- Pressure tube of the hydraulic cylinder that tilts a manipulator's arm; stroke 340.
- Datum: the tube end that is welded to the base. The base is 220 across, with a spigot 179.7 in diameter and 10 high.
- Piston: for a 180 bore, 66 long, its seal 30 to 42 from its rear face. It stops on the base's spigot and on the gland.
- Gland at the other end: spigot 179.92 diameter, 31 long, with an O-ring; held by twelve M10 screws on a 200 circle, the first at 15°.
- Rod 70. Oil at 140 bar, peaks of 160. At full nose down, oil and the loaded arm together press the piston on the gland with up to 600 kN.
- One G1/2 port at each end: at 135° by the base and 270° by the gland, from the same zero as the screws. The seal must never cross a port.
- 240,000 lifts; heat and scale outside.
- 6 a year.

The length adds up from its contents: 10 of base spigot, 340 of stroke, 66 of piston and 31 of gland make 447. The wall of 20 gives a hoop stress of 16 x 80,800 / 16,000 = 81 MPa at 160 bar. It is also what the M10 threads need, with 5 left on each side of them.

S355 tube welds to the base. It is turned, and the bore honed for the seal after that weld, which draws it in. At the gland stop the brief's twelve screws would share 600 kN, or 50 kN each; a 12.9 screw yields at about 63, so the margin would be thin. Nor would the joint stay shut: a torque wrench set for 51 kN of preload may leave only 51 / 1.6 = 32, so the gland would lift at the stop and the screws fatigue. The tube therefore has threads for twenty-four M10 screws, which take 25 kN each, 7 less than that least preload. The first is at 7.5°, which puts the port by the gland midway between two. The gland's designer is asked for twenty-four holes to match, the first at 7.5° too.

The ports lie at 25 and 405, in shallow spot faces. At the ends of the stroke the seal stops 4.5 and 1.5 short of them. On assembly, though, it enters by the mouth and crosses the port by the gland, where a 45° chamfer or a sharp inner edge could cut it. So the mouth has a taper of 18°, 4 long, and that port's inner edge a radius of 1, which takes 1 of the 2.5 that a sharp edge would leave.

A bevel of 6 at the base would be too small for the weld. At the gland stop that weld would carry 600 kN, and 137 more from oil that creeps between tube and base as far as its root: 737 kN / 4,030 mm² = 183 MPa. A weld through part of the wall, fatigue class 36, stands that 2,000,000 x (36 / 183)³ = 15,000 times, against 240,000 lifts.

So the weld goes through the whole wall, on to the spigot. That takes bevels 19 deep: 7 long on the tube, to stay off the port's spot face, and 12 long on the base, which is asked of the base's designer. The weld then carries 600 kN / 12,570 mm² = 48 MPa, which even class 36 stands 840,000 times. It is still the place to inspect for fatigue.

The part in build123d (millimetres):

```python
"""Tilt cylinder barrel."""

from math import cos, radians, sin, tan
from build123d import *

PITCH = {3: 0.5, 5: 0.8, 6: 1, 8: 1.25, 10: 1.5, 12: 1.75, 16: 2, 20: 2.5, 24: 3, 30: 3.5}
PORT_D = 21
BARREL_D, BORE_D, BARREL_PCD, BARREL_SCREWS = 220, 180, 200, 24
BARREL_L = 447
WELD_DEEP, WELD_L = 19, 7  # bevel at the base: the weld goes through the wall, on to the spigot
LEAD_IN, LEAD_ANGLE = 4, 18  # the taper over which a seal is pushed
LEAD_DROP = 2 * LEAD_IN * tan(radians(LEAD_ANGLE))
PORT_EDGE = 1  # radius inside the port by the gland, which the piston's seal crosses on assembly
TILT_PORTS = ((-45, 25), (180, BARREL_L - 42))  # angle clockwise from +Y, seen from the gland (the brief counts anticlockwise from +X), and place along the barrel
LOW, HIGH = (Align.CENTER, Align.CENTER, Align.MIN), (Align.CENTER, Align.CENTER, Align.MAX)


def turn(x, y, angle):
    """The point (x, y) turned about the origin."""
    return x * cos(radians(angle)) - y * sin(radians(angle)), x * sin(radians(angle)) + y * cos(radians(angle))


def circle(pcd, count, start=0):
    return [turn(pcd / 2, 0, start + 360 * k / count) for k in range(count)]


def half_section(*corners):
    """A sketch to revolve about z, from corners (diameter, z) or (diameter, z, chamfer)."""
    points, flat = [], [Vector(c[0] / 2, c[1]) for c in corners]
    for k, corner in enumerate(corners):
        beside = (flat[k - 1], flat[(k + 1) % len(flat)])
        points += [flat[k] + (b - flat[k]).normalized() * corner[2] for b in beside] if len(corner) > 2 else [flat[k]]
    if sum(a.cross(b).Z for a, b in zip(points, points[1:] + points[:1])) < 0:
        points.reverse()
    with BuildSketch(Plane.XZ) as sketch:
        Polygon(*points, align=None)
    return sketch.sketch


def blind_threads(d, depth, *places, pitch=None):
    """Tapped holes that go down z from each place, with the tap drill's run-out and point."""
    pitch = pitch or PITCH[d]
    core, floor = d - pitch, -depth - 3 * pitch
    with BuildPart(mode=Mode.PRIVATE) as cutter:
        revolve(half_section((0, 0), (d, 0), (d, -depth), (core, -depth), (core, floor), (0, floor - core / 2 / tan(radians(59)))), Axis.Z)
    with Locations(*places):
        add(cutter.part, mode=Mode.SUBTRACT)


def facing(origin, way, x=None):
    """A place whose z points along way."""
    return Location(Plane(origin, x_dir=x, z_dir=way))


BARREL_HOLES = circle(BARREL_PCD, BARREL_SCREWS, 7.5)  # the port by the gland lies midway between two


def port_place(angle, z, d=BARREL_D):
    return facing((*turn(0, d / 2 - 1.5, -angle), z), (*turn(0, 1, -angle), 0))


def port(angle, z, d=BARREL_D):
    """A G1/2 port with its spot face, through a barrel's wall."""
    with Locations(port_place(angle, z, d)):
        Cylinder(17, 3, align=LOW, mode=Mode.SUBTRACT)
        Cylinder(PORT_D / 2, (BARREL_D - BORE_D) / 2 + 1, align=HIGH, mode=Mode.SUBTRACT)


with BuildPart() as barrel:
    revolve(half_section((BORE_D, 0), (BARREL_D - 2 * WELD_DEEP, 0), (BARREL_D, WELD_L), (BARREL_D, BARREL_L, 1),
                         (BORE_D + LEAD_DROP, BARREL_L), (BORE_D, BARREL_L - LEAD_IN)), Axis.Z)
    blind_threads(10, 22, *[(x, y, BARREL_L) for x, y in BARREL_HOLES])
    for angle, z in TILT_PORTS:
        port(angle, z)
    # of the curves where ports meet the tube, the nearest to the axis at this height is the inner edge by the gland
    fillet(barrel.edges().filter_by(GeomType.BSPLINE).sort_by_distance((0, 0, TILT_PORTS[1][1]))[0], PORT_EDGE)

result = barrel.part
```
